Between the two wheels on each side of our pool robot there is an open space where fingers and stones can get in. Design a cover for either side.

The datum is on the outside of the robot's side wall, midway between the axles and level with them. The wall is 2.4 mm thick. The wheels turn 132.5 mm ahead and behind, with a radius of 56.5 mm, from 15.5 to 52 mm out. Behind each wheel a round drum on the wall, 59 mm in radius, stands 15 mm out. The track's runs pass above and below, with ribs that come to 53.5 mm from the axle line. Nothing may stand out more than 55 mm.

Two wall slots, 16.3 mm long and 2.4 mm high, lie 34 mm above and below the datum. Two wall windows, 14.6 mm high and 3.35 mm wide, have their far edges 45.15 mm ahead and behind. Service staff can reach behind the wall. Sun, chlorine, knocks; 60,000 a year.

The cover is seen and stands in the sun, so it is moulded in ASA, as a shell with 2.2 mm walls. It is 105.6 mm high, which leaves 0.7 mm to the track's ribs. Its ends are hollowed round the wheels with more than 1 mm of gap. The face stands 50.5 mm out, and the shell's edge 18.5 mm, which clears the drums by 3.5 mm.

A knock has to go into the robot's wall and not into the clips. Two ribs inside, 76 mm wide, therefore stand on that wall, and each ends in a tenon 16 mm wide that enters a slot and locates the cover ahead and behind. In height the tenons are loose, 1.3 mm thick in slots of 2.4 mm, and the clips locate the cover, with 0.2 mm of play each way in their windows.

By themselves the ribs would keep a knock off the clips only between their own ends, and only between the upper rib and the lower. One near a corner, 95 mm from the middle, would tip the cover over them and pull on the far clip with (95 − 38) / (38 + 45) = 0.69 of its force. One at the upper or lower edge, 50 mm from the datum, would tip it over one rib and pull on the two clips together with (50 − 34) / 34 = 0.47 of its force. A foot in each corner therefore stands on the wall as the ribs do, 2.2 mm thick at its root. It reaches 85 mm ahead or behind and 46 mm above or below the datum, and clears the drums by 6 mm. That leaves the clips (95 − 85) / (85 + 45) = 0.08 of the first knock and (50 − 46) / 46 = 0.09 of the second. A flat foot, 6 mm wide and on average 1.7 mm thick, would buckle at about 2 × π² × 2200 × 2.5 / 48² = 47 N, so each foot is an angle with legs of 14 and 10 mm, some 60 times as stiff.

Two clips go through the windows and catch behind the wall. They are 51 mm long, so the 0.7 mm they bend on the way in strains them by only 1.5 × 3.25 × 0.7 / 51² = 0.13%. They are released from behind, and no screw shows outside. Two slides in the mould form their catches.

The part in build123d (millimetres):

```python
"""Side cover."""

from math import acos, radians, sin, tan
from build123d import *

DRAFT = 0.7
WHEELBASE = 265
AXLE_Y = WHEELBASE / 2
WHEEL_R = 56.5
TRACK_T = 3.5
TRACK_RIB_H = 3
AXLE_Z = WHEEL_R + TRACK_T + TRACK_RIB_H
GUIDE_H = 3
COVER_X, COVER_CLIP_Y, CLIP_CATCH_X = 175, 45, 121.9
COVER_HALF = WHEEL_R - GUIDE_H - 0.7
COVER_RIB_ZS, TENON_W, TENON_L = (-34, 34), 16, 4.5
SIDE_X = 124.5


def grown(points, by):
    """The polygon moved outward; a third number is a corner's radius."""
    spots = [Vector(p[0], p[1]) for p in points]
    turn = 1 if sum(a.cross(b).Z for a, b in zip(spots, spots[1:] + spots[:1])) > 0 else -1
    out = []
    for k, p in enumerate(points):
        a, b = (spots[k] - spots[k - 1]).normalized(), (spots[(k + 1) % len(spots)] - spots[k]).normalized()
        moved = spots[k] + Vector(a.Y + b.Y, -a.X - b.X) * (turn * by / (1 + a.dot(b)))
        convex = 1 if a.cross(b).Z * turn > 0 else -1
        out.append((moved.X, moved.Y, max(p[2] + convex * by, 0.3) if len(p) > 2 and p[2] else 0))
    return out


def outline(points, on=Plane.XY):
    """A closed wire through the corners, each rounded by its third number."""
    spots, corners = [Vector(p[0], p[1]) for p in points], []
    for k, p in enumerate(points):
        a, b = (spots[k - 1] - spots[k]).normalized(), (spots[(k + 1) % len(spots)] - spots[k]).normalized()
        radius, half = p[2] if len(p) > 2 else 0, acos(max(-1, min(1, a.dot(b)))) / 2
        if radius:
            leg = radius / tan(half)
            corners.append([spots[k] + a * leg, spots[k] + (a + b).normalized() * (radius / sin(half) - radius), spots[k] + b * leg])
        else:
            corners.append([spots[k]])
    edges = []
    for this, following in zip(corners, corners[1:] + corners[:1]):
        this, following = ([on.from_local_coords(p) for p in c] for c in (this, following))
        if len(this) == 3:
            edges.append(Edge.make_three_point_arc(*this))
        edges.append(Edge.make_line(this[-1], following[0]))
    return Wire(edges)


def rect(x0, x1, y0, y1, radius=0):
    x0, x1, y0, y1 = *sorted((x0, x1)), *sorted((y0, y1))
    return [(x0, y0, radius), (x1, y0, radius), (x1, y1, radius), (x0, y1, radius)]


def both_sides(points):
    """A half outline and its mirror image about the second axis."""
    return [*points, *[(-p[0], *p[1:]) for p in points[::-1] if p[0]]]


def prism(points, start, end, draft=0.0, on=Plane.XY):
    """The outline at start, drawn to end; it narrows on the way by the draft."""
    first = outline(points, on.offset(start))
    if not draft:
        return Solid.extrude(Face(first), on.z_dir * (end - start))
    return Solid.make_loft([first, outline(grown(points, -abs(end - start) * tan(radians(draft))), on.offset(end))], ruled=True)


def turned(points, about=Axis.X):
    """A profile of (place along the axis, radius) revolved about x or z."""
    on = Plane.XY if about == Axis.X else Plane((0, 0, 0), x_dir=(0, 0, 1), z_dir=(0, 1, 0))
    return Solid.revolve(Face(outline(points, on)), 360, about)


ACROSS = Plane.YZ  # outlines in y and z, drawn along x
CUT = Mode.SUBTRACT


def mirrored(shape, about=Plane.YZ):
    return [shape, shape.mirror(about)]


AXLES = [(y, AXLE_Z) for y in (-AXLE_Y, AXLE_Y)]


def side_cover_body(inset=0.0):
    """About the middle between the axles, with x outward; x = 0 is the robot's middle, 124.5 inside the brief's datum.
    Both ends are bevelled, the one at -y more: the rear one on the right side, the front one on the left, where the cover is turned half round."""
    body = prism(rect(-101 + inset, 101 - inset, inset - COVER_HALF, COVER_HALF - inset, 2.5 - inset), 143 - inset, COVER_X - inset, DRAFT, ACROSS)
    for (y, _), (knee, bevel) in zip(AXLES, ((167, 16), (171, 5))):
        r = WHEEL_R + inset
        body -= Pos(0, y, 0) * turned([(135, 0), (135, r + 1.2), (knee - inset * 0.5, r + 1.7, 3), (COVER_X + 0.4 - inset, r + bevel - inset * 0.6), (180, r + bevel + 0.2), (180, 0)])
    return body


back = COVER_X - 2
with BuildPart() as cover:
    add(side_cover_body())
    add(side_cover_body(2.2), mode=CUT)
    # two ribs stand on the chassis, each with a tenon in its wall, and two clips catch behind that wall
    half, tip = TENON_W / 2, SIDE_X - TENON_L
    tenoned = prism(both_sides([(half - 1, tip), (half - 0.04, tip + 1.5), (half, SIDE_X), (40, SIDE_X), (40, COVER_X)]), -40, 40, on=Plane.YX)
    add([prism(rect(-38, 38, z - 1.1, z + 1.1), back, tip - 1, 0.55, ACROSS) & tenoned for z in COVER_RIB_ZS])
    # a foot in each corner stands there too, an angle in section; it ends within the shell's wall, also under the bevels
    angle = [(71.5, 46.5), (71.5, 36.5), (73.7, 36.5), (73.7, 44.3), (85.5, 44.3), (85.5, 46.5)]
    foot_room = side_cover_body(1.1) + prism(rect(-90, 90, -48, 48), SIDE_X - 1, 150, on=ACROSS)
    add([prism([(s * u, t * v) for u, v in angle], back, SIDE_X, 0.55, ACROSS) & foot_room for s in (-1, 1) for t in (-1, 1)])
    y = COVER_CLIP_Y
    side = [(back, y + 1.4), (SIDE_X + 1, y + 0.9), (SIDE_X + 0.8, y), (CLIP_CATCH_X + 0.02, y), (CLIP_CATCH_X, y + 0.85), (CLIP_CATCH_X - 0.8, y + 0.8), (117.5, y - 0.5), (117.5, y - 1.3), (back, y - 1.85)]
    add(mirrored(prism(side, -9, 9) & prism(rect(30, 60, -7.7, 7.7), back, 117, DRAFT, ACROSS), Plane.XZ))

result = cover.part
```
